Inside a textile cutter, the blade's hub turns at 850 rpm on a fixed, hardened axle of 7.92 mm; a ball bearing carries its front end, and this piece must carry the rear end, under the gear. The hub's bore is 10 mm and 10.5 mm long from its rear end to the bearing's seat. The gear's mid-plane lies 4 mm in from that rear end, the ball bearing's centre 13 mm in, and a fixed collar stands 0.5 mm behind it. Peaks load this end with about 110 N across the axle, in gear grease; 500 a year.

A second ball bearing doesn't fit between a 7.92 mm axle and a 10 mm bore, so this is a plain bush. Phosphor bronze runs well on hardened steel in grease, and it is a simple turned piece.

I make it 7 mm long, starting flush with the hub's end, so that it lies right under the gear. The pressure is 110 / (8 x 7) = 2 MPa at a sliding speed of 0.36 m/s, which is mild for greased bronze.

The outside is 10.03 mm for a press fit, with a 0.3 mm chamfer to lead it in. Pressing closes the bore by most of the 0.03 mm of interference, about 0.02 to 0.03 mm, as the hub gives a little too. An 8 mm bore has 0.08 mm over the axle before pressing and keeps about 0.05 to 0.06 mm after it, an easy running fit in grease.

CAD program (FreeCAD, mm):

```python
"""Wheel bush."""

import FreeCAD as App
import Part
from FreeCAD import Vector

PRESS = 0.03
BUSH_D = 10
BUSH_L = 7
AXLE_D = 8

bush = Part.makeCylinder((BUSH_D + PRESS) / 2, BUSH_L)
top_edges = [e for e in bush.Edges if e.CenterOfMass.z > BUSH_L - 0.01]
bush = bush.makeChamfer(0.3, top_edges)

bore = Part.makeCylinder(AXLE_D / 2, BUSH_L + 2, Vector(0, 0, -1))
result = bush.cut(bore)

Part.show(result)
```
